Each cutting head of a robotic mower hangs on a bracket bolted to an upturned lip of the chassis plate, and this part steadies the bracket's lower end, which reaches below the plate. With the datum where the plate's flat underside meets the plane of the bracket's front face, one M6 bolt passes the plate 58 mm ahead and another enters the bracket's face 26 mm below. When the head runs against a stump, the bracket pulls rearward on the lower bolt with up to 810 N, if its own bolts in the lip take no share. The place is wet and full of clippings, and the machines use 2,500 a year.

The two faces stand square to each other, so an angle with one bolt in each leg is enough. It is laser-cut from 6 mm 5052-H32 and folded once, to an inside radius of 9 mm, since a tighter fold could crack sheet this thick. It is 24 mm wide, with 6.6 mm holes and 12 mm of metal beyond each hole's centre.

The long leg lies flat under the plate. A rearward pull presses its corner up against the plate and hangs on the front bolt, so the 43 mm between them works as a lever against tipping.

The corner is the weak section. In 4 mm sheet, 810 N × 24 mm over 24 × 4²/6 = 64 mm³ would be 304 MPa, past the sheet's yield of about 190. Such a stay alone would bear only about 510 N, and the lip's bolts would have to take over a third of the load. I don't rely on that, so the sheet is 6 mm: 810 N × 23 mm over 24 × 6²/6 = 144 mm³ is 129 MPa, under yield even if the lip's bolts take no share. It can't be widened instead: at the two outer heads another M6 nut sits under the plate, 19 mm from the stay's middle line and little more than 1 mm clear of its edge. Both bolts must be 4 mm longer than 4 mm sheet would need, which I ask of the designer who picks them: M6 × 20 through the plate and M6 × 16 into the bracket. The model below leaves out the bolts.

The part in CadQuery (millimetres):

```python
"""Bracket stay."""

import cadquery as cq

CLEAR = {3: 3.4, 4: 4.5, 5: 5.5, 6: 6.6}  # clearance holes
THICK_PLATE, THICK_BEND = 6, 9  # the sheet, and the inside radius of its fold
FRAME_Z = 161
STAY_Z, STAY_REACH = 135, 58


def make_bracket_stay():
    drop = STAY_Z - FRAME_Z
    foot, end = drop - 12, -STAY_REACH - 12
    stay = (
        cq.Workplane("YZ", origin=(-12, 0, 0))
        .polyline([
            (0, foot), (0, 0), (end, 0),
            (end, -THICK_PLATE), (-THICK_PLATE, -THICK_PLATE), (-THICK_PLATE, foot),
        ])
        .close()
        .extrude(24)
    )
    # the fold, inside and outside
    stay = stay.edges(cq.selectors.NearestToPointSelector((0, -THICK_PLATE, -THICK_PLATE))).fillet(THICK_BEND)
    stay = stay.edges(cq.selectors.NearestToPointSelector((0, 0, 0))).fillet(THICK_BEND + THICK_PLATE)
    return (
        stay
        .faces(">Z").workplane(origin=(0, -STAY_REACH, 0)).hole(CLEAR[6])
        .faces(">Y").workplane(origin=(0, 0, drop)).hole(CLEAR[6])
    )


result = make_bracket_stay()
```
